Needed: 500 tanks a year, each holding 16 L of pesticide mix under a spraying drone. Datum: ground below the craft's centre; x to the craft's left, y aft, z up.

It hangs between four 18 mm legs at y ±72. Their axes pass x ±203 at z 280 and lean inward 22.5° going up. Leg clamps grip the legs at z 312; their screws enter the tank's sides squarely at z 304, 21.5 mm fore and aft of each leg.

Top, z 366: battery tray screws at x ±82, y -127.5 and 97.5; straps at x ±129, y -48 and 32. The two batteries weigh 5 kg. Filler ring: 96 mm hole at (0, -243), z 390. Floor, z 176: outlet 30 mm at (-45, 20), level sensor 12 mm at (60, 20). Tail, y 128: pump screws at x -7 and 41, z 234 and 264; flowmeter at x -66 and -24, z 310. Every screw enters a blind boss in a 9 mm hole.

Pressure 0.04 bar; up to 250 N per clamp in a hard landing.

A closed, chemical-proof vessel of this size at 500 a year suits rotational moulding in HDPE: one simple mould, no core, and an even wall, here 3 mm. The body's corners are rounded by 12 mm, the nose's by 8 mm, the rails' tops by 6 mm and the rim of the filler's seat by 4.5 mm, so the melt covers them. At a sharp edge or crease the wall can come out thin, so the grooves' edges and the rails' feet are rounded by 3 mm, as much as the wall is thick. The edges of the scallops, sunk panel and channel, and the creases where nose and filler seat meet the body, run across other roundings, and the program leaves them sharp. The drawing calls for 3 mm there too: the mould is cast in aluminium, and its maker sands these edges on the pattern and fills the creases with wax. I check them with a radius gauge before the mould is cast.

The legs shape the body. It is 360 mm wide at z 280, and above that its sides lean inward at the legs' 22.5°, so all four clamps sit flat. A nose runs forward to y -302 and carries the filler clear of the batteries. I estimate 16.7 L, to be checked on the first moulding.

Flat panels bulge and sag, so three grooves, 4 mm deep, stiffen the top under the batteries. Raised rails stand on either side of them. The lower flanks step in toward the floor, the shoulders have a scallop between the straps, a shallow panel is sunk into the underside of the nose, and a channel runs along the front of the floor.

All holes are cut after moulding, when the shrinkage is over, so the bosses land where their neighbours need them.

The part in FreeCAD (millimetres):

```python
"""Tank. The room for 16 L first, then the outside round it."""

import math

import FreeCAD as App
import Part
from FreeCAD import Vector

SKID_X = 313
LEG_Y = 72
SPLAY = 22.5
FOAM_D = 28
SKID_Z = FOAM_D / 2
TANK_CLAMP_Z = 312
TANK_SCREW_Y = 21.5
TANK_WALL, TANK_EDGE = 3, 12
TOP_ROUND = 3  # outside, at the grooves' edges and the rails' feet; edges left sharp here get as much on the mould's pattern
TANK_FLOOR, TANK_WAIST, TANK_TOP = 176, 280, 366
TANK_HALF, TANK_FLOOR_HALF, TANK_FRONT, TANK_END, TANK_FLANK, TANK_CORNER = 180, 92, -152, 128, 94, 42
TANK_STERN = (94, 214)
NOSE_HALF, NOSE_Y, NOSE_TOP, NOSE_CHIN, NOSE_BROW = 68, -302, 386, 322, 344
CHIN_PANEL_W, CHIN_PANEL = 96, 5
TANK_STEP = [(114, 214), (134, 222)]  # the lower flanks step in toward the floor
GROOVE_XS, GROOVE_W, GROOVE_L, GROOVE_H = (-44, 0, 44), 22, 170, 4  # they stiffen the top under the packs
SCALLOP_X, SCALLOP_W, SCALLOP_H = 126, 44, 12  # in each shoulder, between the belts
NECK_Y = -243
NECK_D = 112
NECK_Z = 390
NECK_HOLE = 96
MOUTH_Z = 415
RAIL_X, RAIL_W, RAIL_H, RAIL_L = 109, 18, 12, 216
KEEL_W, KEEL_H, KEEL_Y = 26, 16, -70
INSERT_D = 9
OUTLET_Y = 20
OUTLET_D = 30
SENSOR_X = 60
SENSOR_D = 12
TANK_GAP = (SKID_X - (TANK_WAIST - SKID_Z) * math.tan(math.radians(SPLAY)) - TANK_HALF) * math.cos(math.radians(SPLAY))  # leg's axis to the tank's side
PACK_L = 210
PACK_Y = -15
TRAY_SCREW = (82, PACK_L / 2 + 7.5)
BELT_X = 129
BELT_YS = (-48, 32)
PUMP_PORT_X = -45
BRACKET_X = 17
BRACKET_SCREWS = [(BRACKET_X + x, z) for x in (-24, 24) for z in (234, 264)]
METER_Z = 310
METER_SCREW = 21
X, Y, Z = Vector(1, 0, 0), Vector(0, 1, 0), Vector(0, 0, 1)


def tan(degrees):
    return math.tan(math.radians(degrees))


def outline(points, x_dir=X, y_dir=Y, origin=Vector(0, 0, 0)):
    """A polygon on a plane; a third number rounds that corner."""
    corners = [origin + x_dir * p[0] + y_dir * p[1] for p in points]
    count = len(corners)
    ends = []
    for i, corner in enumerate(corners):
        r = points[i][2] if len(points[i]) > 2 else 0
        u = (corners[i - 1] - corner).normalize()
        v = (corners[(i + 1) % count] - corner).normalize()
        half = u.getAngle(v) / 2
        middle = corner + (u + v).normalize() * (r / math.sin(half) - r)
        ends.append((corner + u * (r / math.tan(half)), middle, corner + v * (r / math.tan(half)), r))
    edges = []
    for i, (start, middle, end, r) in enumerate(ends):
        if r:
            edges.append(Part.Arc(start, middle, end).toShape())
        following = ends[(i + 1) % count][0]
        if (following - end).Length > 1e-6:
            edges.append(Part.LineSegment(end, following).toShape())
    return Part.Face(Part.Wire(edges))


def both_sides(half):
    return half + [(-x, *rest) for x, *rest in half[::-1]]


def slab(points, x_dir, y_dir, half):
    """An outline extruded by half to each side of its plane."""
    way = x_dir.cross(y_dir)
    return outline(points, x_dir, y_dir, way * (-half)).extrude(way * (2 * half))


def pad(width, length, r, height, taper):
    """A rounded rectangle extruded up, or down if height is negative, narrowing by taper degrees."""
    wires = []
    for z in (0, height):
        inset = abs(z) * tan(taper)
        x, y = width / 2 - inset, length / 2 - inset
        corners = [(x, -y), (x, y), (-x, y), (-x, -y)]
        wires.append(outline([(a, b, r - inset) for a, b in corners], origin=Vector(0, 0, z)).OuterWire)
    return Part.makeLoft(wires, True, True)


def turn(points, at, x_dir=X):
    """Revolves (radius, z) points about the z axis through `at`, starting from x_dir."""
    return outline(points, x_dir, Z, at).revolve(at, Z, 360)


CORNERS = [(1, -1), (1, 1), (-1, 1), (-1, -1)]


def along_leg(z):
    """How far up the leg, from the skid's axis, that height lies."""
    return (z - SKID_Z) / math.cos(math.radians(SPLAY))


def tank_form(top_round=0):
    """The tank's outside: a belly whose upper sides lie along the legs, a nose with the filler, and two rails for the packs.
    The grooves' edges and the rails' feet are rounded by top_round."""
    shoulder = TANK_HALF - (TANK_TOP - TANK_WAIST) * tan(SPLAY)
    wide, stern = TANK_HALF + 10, (TANK_END - TANK_STERN[0]) / (TANK_STERN[1] - TANK_FLOOR)
    belly = slab(both_sides([(TANK_FLOOR_HALF, TANK_FLOOR), *TANK_STEP, (TANK_HALF, TANK_WAIST), (shoulder, TANK_TOP)]), X, Z, wide)
    belly = belly.common(slab([(TANK_FRONT, 0), (TANK_STERN[0] - TANK_FLOOR * stern, 0), (TANK_END, TANK_STERN[1]), (TANK_END, MOUTH_Z), (TANK_FRONT, MOUTH_Z)],
                              Y, Z, wide))
    corner = [(wide - 80 * tan(TANK_CORNER), TANK_FLANK + 70), (wide, TANK_FLANK - 10)]
    belly = belly.common(outline(both_sides([(x, -y) for x, y in corner] + corner[::-1])).extrude(Vector(0, 0, MOUTH_Z))).Solids[0]
    belly = belly.makeFillet(TANK_EDGE, belly.Edges)

    chin = [(NOSE_Y, NOSE_CHIN), (TANK_FRONT - 8, TANK_FLOOR + 4)]
    nose = slab([(TANK_FRONT + 22, TANK_FLOOR + 4), (TANK_FRONT + 40, TANK_WAIST), (TANK_FRONT + 40, TANK_TOP - 14), (TANK_FRONT - 6, NOSE_TOP), (NECK_Y + 10, NOSE_TOP),
                 (NOSE_Y + 16, NOSE_BROW + 3), (NOSE_Y, NOSE_BROW), *chin], Y, Z, NOSE_HALF)
    nose = nose.makeFillet(TANK_EDGE - 4, nose.Edges)
    down = Vector(0, *chin[1]) - Vector(0, *chin[0])
    panel = pad(CHIN_PANEL_W, down.Length * 1.24, 12, -CHIN_PANEL, 50)
    panel.Placement = App.Placement(Vector(0, *chin[0]) + down * 0.7, App.Rotation(Z, Vector(0, down.z, -down.y)))
    nose = nose.cut(panel)

    rail = pad(RAIL_W + 2, RAIL_L, 8, 2 * RAIL_H, 4)
    rail = rail.makeFillet(6, [e for e in rail.Edges if e.BoundBox.ZMin > 2 * RAIL_H - 0.01])
    rails = [rail.translated(Vector(x, PACK_Y, TANK_TOP - RAIL_H)) for x in (-RAIL_X, RAIL_X)]

    keel = outline([(x, z, 5) for x, z in both_sides([(KEEL_W / 2 + 6, TANK_FLOOR - KEEL_H), (KEEL_W / 2 - 3, TANK_FLOOR + KEEL_H)])],
                   X, Z, Vector(0, KEEL_Y, 0)).extrude(Vector(0, NOSE_Y / 2, 0))

    groove = pad(GROOVE_W, GROOVE_L, 8, -GROOVE_H, 40)
    scallop = pad(2 * SCALLOP_W, SCALLOP_W, 14, -SCALLOP_H, 30)
    hollows = [groove.translated(Vector(x, PACK_Y + 10, TANK_TOP)) for x in GROOVE_XS]
    hollows += [scallop.translated(Vector(way * (SCALLOP_X + SCALLOP_W), sum(BELT_YS) / 2, TANK_TOP)) for way in (-1, 1)]

    form = belly.cut(hollows).fuse(rails).removeSplitter().Solids[0]
    if top_round:  # the level edges between the scallops
        level = [(e, e.CenterOfMass) for e in form.Edges if abs(e.Vertexes[0].Z - e.Vertexes[-1].Z) < 1e-4]
        form = form.makeFillet(top_round, [e for e, m in level if TANK_TOP - 2 * GROOVE_H < m.z < TANK_TOP + 1e-3
                                           and abs(m.x) < SCALLOP_X - 1 and abs(m.y - PACK_Y) < RAIL_L / 2])
    form = form.fuse(nose).removeSplitter()

    # the neck's barrel has its seam at the back, inside the nose
    at, rim_z = Vector(0, NECK_Y, 0), NECK_Z - 4.5
    barrel = turn([(0, NOSE_CHIN + 8), (NECK_D / 2, NOSE_CHIN + 8), (NECK_D / 2, rim_z), (0, rim_z)], at, Y)
    rim = turn([(0, rim_z), (NECK_D / 2, rim_z), (NECK_D / 2, NECK_Z, 4.5), (0, NECK_Z)], at)
    form = form.fuse(barrel.fuse(rim)).removeSplitter()
    return form.cut(keel).removeSplitter().Solids[0]


# each seat is a point and the way its hole runs
SIDES = [App.Placement(Vector(0, 0, 0), App.Rotation(Z, angle)) for angle in (0, 180)]
LEGS = [side * App.Placement(Vector(SKID_X, y, SKID_Z), App.Rotation(Y, -SPLAY)) for side in SIDES for y in (-LEG_Y, LEG_Y)]  # z up each leg, x outward
CLAMP_SEATS = [(leg.multVec(Vector(-TANK_GAP, y, along_leg(TANK_CLAMP_Z))), leg.Rotation.multVec(X)) for leg in LEGS for y in (-TANK_SCREW_Y, TANK_SCREW_Y)]
TRAY_SEATS = [(Vector(sx * TRAY_SCREW[0], PACK_Y + sy * TRAY_SCREW[1], TANK_TOP), Z) for sx, sy in CORNERS]
BELT_SEATS = [(Vector(sx * BELT_X, y, TANK_TOP), Z) for y in BELT_YS for sx in (-1, 1)]
BRACKET_SEATS = [(Vector(x, TANK_END, z), Y) for x, z in BRACKET_SCREWS]
METER_SEATS = [(Vector(PUMP_PORT_X + x, TANK_END, METER_Z), Y) for x in (-METER_SCREW, METER_SCREW)]
TANK_SEATS = CLAMP_SEATS + TRAY_SEATS + BELT_SEATS + BRACKET_SEATS + METER_SEATS
OUTLET_SEAT, SENSOR_SEAT = ((Vector(x, OUTLET_Y, TANK_FLOOR), Z) for x in (PUMP_PORT_X, SENSOR_X))

room = tank_form().makeOffsetShape(-TANK_WALL, 0.0001, inter=True)
tank = tank_form(TOP_ROUND).cut(room)
holes = [Part.makeCylinder(NECK_HOLE / 2, 2 * TANK_WALL, Vector(0, NECK_Y, NECK_Z - 2 * TANK_WALL))]
for seats, d in ((TANK_SEATS, INSERT_D), ([OUTLET_SEAT], OUTLET_D), ([SENSOR_SEAT], SENSOR_D)):
    for point, way in seats:
        holes.append(Part.makeCylinder(d / 2, 3 * TANK_WALL, point - way * (1.5 * TANK_WALL), way))

result = tank.cut(holes).removeSplitter()
Part.show(result)
```
